Two rings guide a pneumatic carriage in its greased 80 mm bore; each takes up to 4.1 kN downward or 1.7 kN upward, and the carriage may reach 2 m/s. The ring's seat on the piston is 74.6 mm in diameter and 30.2 mm wide. To get there it must pass upward over a tongue 23.6 mm thick and slide along a body of 76 mm, and once seated it must leave the top free for a shoe 23.7 mm wide, which stands through it. The range is -10 to +60 °C, and 1,200 rings are needed a year.

Acetal slides well on a greased aluminium bore and is stiff enough to hold size. The ring is turned from tube in one chucking, so that it bears over its whole width; a moulded ring would need draft on that face.

It is 79.85 mm outside, which leaves 0.15 mm of play in the bore, and 74.6 mm inside, to fit its seat. At 30 mm wide, less a 0.5 mm chamfer at each outer edge, the downward load gives 4,100 / (79.85 × 29) = 1.8 MPa. The upward load falls on the part beside the gap and gives 1.1 MPa.

The gap is milled 24.2 mm wide. It clears the tongue at assembly, lets the ring spring open over the 76 mm body, and then fits around the shoe, which stops the ring from turning.

CAD program (CadQuery, mm):

```python
"""Guide ring."""

import cadquery as cq

BORE = 80
LEAD_IN = 0.5
RING_WIDTH = 30
RING_SEAT = 74.6
RING_PLAY = 0.15
TROUGH = 24
RING_GAP = TROUGH + 0.2  # the shoe stands in it, and keeps it at the top

ring = (
    cq.Workplane("YZ")
    .circle((BORE - RING_PLAY) / 2)
    .circle(RING_SEAT / 2)
    .extrude(RING_WIDTH / 2, both=True)
    .edges("%CIRCLE")
    .edges(cq.selectors.RadiusNthSelector(-1))
    .chamfer(LEAD_IN)
)
gap = cq.Workplane("XY").box(RING_WIDTH, RING_GAP, BORE, centered=(True, True, False))

result = ring.cut(gap)
```
